A vacuum gauge has two sensors in one tube: a glowing cathode and a fine Pirani filament that measures by its own heat loss. A screen must keep the cathode's radiation off the filament. Depths are from the header's vacuum face; x and y are from the tube's axis.
- Cathode: about 1,300 C, 9.6 mm wide across x = 0, at y = 0.63 mm, depth 11 to 12 mm.
- Filament: x = -3.06, y = -7.97 mm, depth 4 to 15.5 mm.
- Header: flat steel, free for fixing the screen within x = ±4.5 and y = -5.3 to 1 mm.
- Pins: 1 mm, in 3 mm glass beads, at (±3.06, -7.39) and (±7.39, -3.06) mm. Keep 0.5 mm from glass and 1 mm from pins.
- Room: 22 mm bore, floor at 17.5 mm. Gas must pass freely round the screen.
- Baked at 80 C; nothing may outgas.
- Yearly need: 2,000.

Every straight line from cathode to filament has to meet metal, and a flat plate between them does that. It stands at y = -5.2 mm, is 16 mm wide and reaches a depth of 15.5 mm, level with the filament's end. In the 22 mm bore this leaves about 1.7 mm open at each side and 2 mm below, so gas reaches the filament.

The full width starts only 2.5 mm below the header. Carried up to it, the plate would stand 0.34 mm from the glass of the outer pins, and 0.5 is required. Above that, an 8 mm wide neck bends into a foot 6 mm long, which lies between the beads and is welded to the header. The screen therefore needs no pin of its own.

I chose 304L sheet, 0.3 mm thick, because it welds to the steel header and stands heat and vacuum. It is cut by laser and bent once, with an inside radius of 0.5 mm.

The model, in build123d:

```python
"""Screen. Stands between cathode and Pirani; its foot lies on the header.

The axes are the part's own: y = 0 is the header's vacuum face, and depth runs toward -y.
z = 0 is the plate's face toward the filament, 5.2 mm from the tube's axis; +z points to the cathode.
"""

from build123d import *

LAP_START = 2.5
SHEET_T = 0.3
SHEET_R = 0.5
SCREEN_W = 16
SCREEN_END = 15.5
FOOT_W = 8
FOOT_L = 6
BELOW = (Align.CENTER, Align.MAX)

with BuildPart() as screen:
    with BuildSketch(Plane.YZ) as angle:
        Polygon((0, 0), (0, FOOT_L), (-SHEET_T, FOOT_L), (-SHEET_T, SHEET_T), (-SCREEN_END, SHEET_T), (-SCREEN_END, 0), align=None)
        fillet(angle.vertices().sort_by_distance((-SHEET_T, SHEET_T))[0], SHEET_R)
        fillet(angle.vertices().sort_by_distance((0, 0))[0], SHEET_R + SHEET_T)
    extrude(amount=FOOT_W / 2, both=True)
    with BuildSketch():
        with Locations((0, -LAP_START)):
            Rectangle(SCREEN_W, SCREEN_END - LAP_START, align=BELOW)
    extrude(amount=SHEET_T)

result = screen.part
```
